This bracket joins one powered finger to the palm and lets it rock sideways. Datum: the knuckle axis; up is toward the fingertip, front is the palm side.

- Knuckle pin: 3 mm m6, 12 long. The drive's neck on it is 9 mm wide and reaches 5.7 below.
- A fixed gear segment, 3.8 thick, sits on the pin. Its slot is 3.2 wide front to back, from 5.1 to 3.3 below.
- Two springs, 6.43 to either side and 0.8 thick, hang on studs with 1.6 mm shanks, 5.3 above and 3.4 behind. Each pulls up to 190 N.
- Rocking pin: 3 mm, front to back, 13.6 below, through a mount from 4.8 behind to 5.6 in front. Bushes: 4 mm outside, 2.5 long.
- At 7° each way it lands on the mount's shoulders, set for a flat face 8.2 below.
- The palm cover leaves 16.8 mm of width.
- The motor's lead, 1.7 mm thick, runs down past the base, 7 to the little finger's side, and is glued to the base's edge.

Worst load: 5 N m at the knuckle, wet. 1,200 a year.

5 N m on a part this small calls for a strong alloy: 7075-T73, milled and anodised against the wet.

Two ears 1.2 mm thick stand 9.2 mm apart round the drive's neck. The gear's slot turns 5 N m into about 1,100 N, 4.5 mm below the axis, and the pin returns it to the ears. With the springs' pull each ear takes about 600 / (3 × 1.2) = 167 MPa, well under yield. The ears are bored 2.98 mm to grip it. That grip never lets go: it holds the rim of each bore in tension, from about 200 MPa at 0.012 mm tight up to yield at 0.028 mm. Wet 7075-T6 can crack under a standing tension like that, anodised or not. So the temper is T73, which is aged further to resist such cracking. That costs about a seventh of T6's strength: it yields at about 400 MPa, still well above the 167.

Between them a tongue, 3.18 mm front to back, keys the segment. It stops 0.5 mm short of the slot's floor, so the pin alone sets the gear's height. The 1,100 N presses on 2.7 × 1.3 mm of its flank, which is 313 MPa, and bends its 4 mm foot with 1,100 × 1.55 / (2.7 × 4² / 6) = 237 MPa. Both stay under the 400 of T73, with less to spare than the ears.

Outside each ear a 1.4 mm post carries a spring stud. A web ties post to ear, because 190 N would bend a free post. Over the posts the bracket is 16.6 mm wide.

Below the flat base, two rockers 2.5 mm thick hold the bushes and straddle the mount with 0.1 mm of play on each side.

CAD program (CadQuery, mm):

```python
"""Finger bracket. A post for a bow spring is tied to each ear, and two rockers straddle the mount."""

import cadquery as cq

SWING_AXIS = (23, 9, 41)
MODULE = 0.5
TEETH = 20
WORM_PITCH_D = 6
CENTRES = (MODULE * TEETH + WORM_PITCH_D) / 2
SEGMENT_FOOT = -5.1
KEYWAY_W, KEYWAY_FLOOR, SEGMENT_FILLET = 3.2, -3.3, 0.5
TONGUE_W, TONGUE_TOP, TONGUE_PLAY, PLINTH_HALF, PLINTH_TOP = 2.7, KEYWAY_FLOOR - SEGMENT_FILLET, 0.02, 2, SEGMENT_FOOT - 0.15
PRESS = 0.02
TUBE_R = 5.8
PIN_D = 3
BUSH_D = 4
BUSH_L = 2.5
PIN_SEAT_D = PIN_D - PRESS  # reamed H7, it is 0.012 to 0.028 tight on an m6 pin: two ears hold it with 390 N or more
# This grip keeps the ears in tension, so the alloy is 7075-T73: in the wet, T6 can crack under it
BASE_TOP, BASE_BOTTOM, BASE_Y = -6, -8.2, (-10.5, 9)
EAR_X, EAR_R, POST_X, POST_R = (4.6, 5.8), 3.3, (6.9, 8.3), 2.2
CORNER_R = 1.6
ANCHOR = (-3.4, 5.3)
STUD_SHANK, STUD_SINK = 1.6, 2.1  # riveted flush with the post's outer face
SPREAD_Z = -13.6
ROCKER_R = 3
ROCKER_PLAY = 0.1
MOUNT_GRIP = 10.4
BACK_Y = SWING_AXIS[1] - CENTRES - TUBE_R

POST_Y, POST_TOP = (ANCHOR[0] - POST_R, ANCHOR[0] + POST_R), ANCHOR[1] + POST_R
ROCKERS_Y = (BACK_Y - ROCKER_PLAY, BACK_Y + MOUNT_GRIP + ROCKER_PLAY + BUSH_L)

wings = [(POST_X[1], POST_Y[0]), (POST_X[1], POST_Y[1]), (EAR_X[1], POST_Y[1])]

# Base
edge = [(5, BASE_Y[0]), *wings, (EAR_X[1], 4.5), (2.6, BASE_Y[1])]
base = (
    cq.Workplane("XY", origin=(0, 0, BASE_BOTTOM))
    .polyline(edge + [(-x, y) for x, y in reversed(edge)])
    .close()
    .extrude(BASE_TOP - BASE_BOTTOM)
    .edges("|Z and <Y")
    .fillet(1)
    .edges("|Z")
    .edges(cq.selectors.BoxSelector((-6, -2, -9), (6, -1, -5)))
    .fillet(CORNER_R)
    .edges("|Z")
    .edges(cq.selectors.BoxSelector((-6, 4, -9), (6, 10, -5)))
    .fillet(2)
)

# The tongue that the segment straddles, on its plinth
for half, top in ((PLINTH_HALF, PLINTH_TOP), ((KEYWAY_W - TONGUE_PLAY) / 2, TONGUE_TOP)):
    base = base.union(
        cq.Workplane("XY", origin=(0, 0, BASE_TOP)).rect(TONGUE_W, 2 * half).extrude(top - BASE_TOP)
    )

# One ear with its tie, rounded at the front
ear_profile = (
    cq.Workplane("YZ")
    .polyline([(POST_Y[0], BASE_TOP), (EAR_R, BASE_TOP), (EAR_R, EAR_R), (POST_Y[0], EAR_R)])
    .close()
    .extrude(POST_X[1])
    .edges(">Y and >Z")
    .fillet(EAR_R - 0.1)
)
ear = (
    cq.Workplane("XY", origin=(0, 0, BASE_TOP))
    .polyline([(EAR_X[0], POST_Y[0]), *wings, (EAR_X[1], EAR_R), (EAR_X[0], EAR_R)])
    .close()
    .extrude(EAR_R - BASE_TOP)
    .edges("|Z")
    .edges(cq.selectors.NearestToPointSelector((EAR_X[1], POST_Y[1], (BASE_TOP + EAR_R) / 2)))
    .fillet(CORNER_R)
    .intersect(ear_profile)
)

# Its post
post = (
    cq.Workplane("YZ", origin=(POST_X[0], 0, 0))
    .polyline([(POST_Y[0], BASE_TOP), (POST_Y[1], BASE_TOP), (POST_Y[1], POST_TOP), (POST_Y[0], POST_TOP)])
    .close()
    .extrude(POST_X[1] - POST_X[0])
    .edges("|X and >Z")
    .fillet(POST_R - 0.1)
)

# Pin seat and stud hole, then the other side
sides = (
    ear.union(post)
    .copyWorkplane(cq.Workplane("YZ", origin=(POST_X[1], 0, 0)))
    .pushPoints([(0, 0)])
    .hole(PIN_SEAT_D)
    .pushPoints([ANCHOR])
    .cskHole(STUD_SHANK, STUD_SINK, 90)
    .mirror("YZ", union=True)
)
part = base.union(sides)

# Rockers
for y in ROCKERS_Y:
    rocker = (
        cq.Workplane("XZ", origin=(0, y, 0))
        .polyline([
            (-ROCKER_R, BASE_BOTTOM),
            (-ROCKER_R, SPREAD_Z - ROCKER_R),
            (ROCKER_R, SPREAD_Z - ROCKER_R),
            (ROCKER_R, BASE_BOTTOM),
        ])
        .close()
        .extrude(BUSH_L)
        .edges("|Y and <Z")
        .fillet(ROCKER_R - 0.1)
        .faces("<Y")
        .workplane(origin=(0, y, SPREAD_Z))
        .hole(BUSH_D)
    )
    part = part.union(rocker)

result = part
```
